Inside a drone's outrunner motor, one fixed part holds the winding and the bearings on the motor's base. Heights are from the base's rim, and everything is centred on the shaft.

- Base: 88 mm outside, with an 83.5 mm bore to centre in. Four M3 screws come from below on a 74 mm circle, through posts that end 2.1 mm below the rim.
- Stator: 54 mm bore, 18 mm stack from 8.5 to 26.5 mm. Its coils reach down to 6 mm.
- Three winding leads pass down side by side, 34 mm from the axis.
- Shaft: 12 mm, in two 12 × 28 × 8 mm bearings; the lower one starts at 0, the upper one ends at 27.5 mm. The shaft pulls the lower one upward.
- The rotating magnet ring, 88 mm outside, comes down to 4 mm.
- Loads: 150 N lift, 5.5 N m torque, and the winding's heat.
- 18,000 a year.

Heat and quantity point to die-cast aluminium, A380. The faces that must run true are then turned: the spigot, the stator's seat and both bearing seats.

A 3 mm flange, 88 mm across, lies on the base and leaves 1 mm under the magnet ring. A spigot of 83.1 mm reaches 2 mm into the bore. The stator slides over a ring and stops on a step at 8.5 mm. It is glued to the ring, and the glue takes the torque: 5.5 N m is 204 N at 27 mm radius, or 0.07 MPa over the seat.

The bearings sit in a central tower, each against a shoulder where the bore narrows to 24 mm. The lower one goes in from below, so the shaft's lift presses it onto its shoulder and no glue has to carry the thrust. The bearings' middles are 19.5 mm apart. Six ribs, 1.5 mm thick, tie the tower to the stator's ring; they stiffen it and lead heat down to the flange. A 16 × 7 mm slot passes the leads, and four M3 holes are tapped in the flange.

The model, in OpenSCAD:

```openscad
// Stator carrier; z = 0 lies 0.5 mm above the base's rim. With stock: as cast, before its seats are turned.

$fn = 192;

MOTOR_D = 88;
BASE_TOP = -0.5;
CARRIER_SCREW_R = 37;
STATOR_BORE = 54;
STATOR_Z = 8;
STATOR_H = 18;
BEARING_D = 28;  // 6001
BEARING_W = 8;
TOWER_TOP = 27;
TOWER_BORE = 24;
BEARING_SEAT = BEARING_D - 0.01;  // the middle of M7
FLANGE_TOP = 2.5;
SPIGOT_D = 83.1;
SPIGOT_Z = -2.5;
RIM_BREAK = [0.3, 0.6];  // the chamfer on the flange's open edge, across and along the axis
LEAD_IN = 0.5;
PHASE_Y = 34;

stock = 0;
eps = 0.01;

r = MOTOR_D / 2;
seat = STATOR_BORE / 2;
race = BEARING_SEAT / 2;
lean = stock > 0 ? 0.6 : 0;
low = BASE_TOP + BEARING_W;
high = TOWER_TOP - BEARING_W;
stator_top = STATOR_Z + STATOR_H;
lead_in = stock > 0 ? 0 : LEAD_IN;
rim_break = stock > 0 ? [0, 0] : RIM_BREAK;

// The arc that rounds corner p on the way from a to b.
function fillet(a, p, b, radius, steps = 24) =
    let (
        u = (a - p) / norm(a - p),
        v = (b - p) / norm(b - p),
        half = acos(u * v) / 2,
        c = p + (u + v) / norm(u + v) * radius / sin(half),
        t = p + u * radius / tan(half) - c,
        first = atan2(t[1], t[0]),
        sweep = -sign(cross(u, v)) * (180 - 2 * half)
    )
    [for (k = [0:steps]) c + radius * [cos(first + sweep * k / steps), sin(first + sweep * k / steps)]];

// The profile (radius, height) revolved about the axis.
module body() {
    wall_top = [seat - 2, stator_top];
    wall_foot = [seat - 2.8, FLANGE_TOP];
    tower_foot = [race + 3, FLANGE_TOP];
    tower_edge = [race + 2.2, TOWER_TOP];

    rotate_extrude()
        polygon([
            [race - stock + lead_in, BASE_TOP],
            [SPIGOT_D / 2 - 7.5, BASE_TOP],
            [SPIGOT_D / 2 - 7.2, SPIGOT_Z],
            [SPIGOT_D / 2 + stock, SPIGOT_Z],
            [SPIGOT_D / 2 + stock, BASE_TOP - stock],
            [r + stock, BASE_TOP - stock],
            [r + stock, FLANGE_TOP - rim_break[1]],
            [r + stock - rim_break[0], FLANGE_TOP],
            [seat + 1.7, FLANGE_TOP],
            [seat + 1.5, STATOR_Z + stock],
            [seat + stock + lean, STATOR_Z + stock],
            [seat + stock, stator_top - lead_in],
            [seat + stock - lead_in, stator_top],
            wall_top,
            each fillet(wall_top, wall_foot, tower_foot, 1),
            each fillet(wall_foot, tower_foot, tower_edge, 1),
            tower_edge,
            [race - stock + lead_in, TOWER_TOP],
            [race - stock, TOWER_TOP - lead_in],
            [race - stock - lean / 2, high + stock],
            [TOWER_BORE / 2 - stock, high + stock],
            [TOWER_BORE / 2 - stock - lean, low - stock],
            [race - stock - lean / 2, low - stock],
            [race - stock, BASE_TOP + lead_in]
        ]);
}

// A rib from the tower to the stator's wall, widening toward the flange.
module rib() {
    start = race + 1.5;
    end = seat - 1.5;
    foot = FLANGE_TOP - 1;
    top_size = [end - start, 1.5];
    growth = 2 * (high - foot) * tan(1.5);
    foot_size = top_size + [growth, growth];

    translate([(start + end) / 2, 0, foot])
        linear_extrude(height = high - foot,
                       scale = [top_size[0] / foot_size[0], top_size[1] / foot_size[1]])
            square(foot_size, center = true);
}

// The opening for the phase wires, widening downward.
module phase_opening() {
    radius = 3;
    draft = tan(3);

    hull()
        for (x = [-8 + radius, 8 - radius], y = [-3.5 + radius, 3.5 - radius])
            translate([x, PHASE_Y + y, SPIGOT_Z - eps])
                cylinder(h = FLANGE_TOP - SPIGOT_Z + 2 * eps,
                         r1 = radius + (FLANGE_TOP - SPIGOT_Z + eps) * draft,
                         r2 = radius - eps * draft);
}

module carrier_screws() {
    for (angle = [45:90:315])
        rotate([0, 0, angle])
            translate([CARRIER_SCREW_R, 0, SPIGOT_Z - eps])
                cylinder(h = FLANGE_TOP - SPIGOT_Z + 2 * eps, d = 3);
}

difference() {
    union() {
        body();
        for (k = [0:5])
            rotate([0, 0, 60 * k])
                rib();
    }
    phase_opening();
    if (stock == 0)
        carrier_screws();
}
```
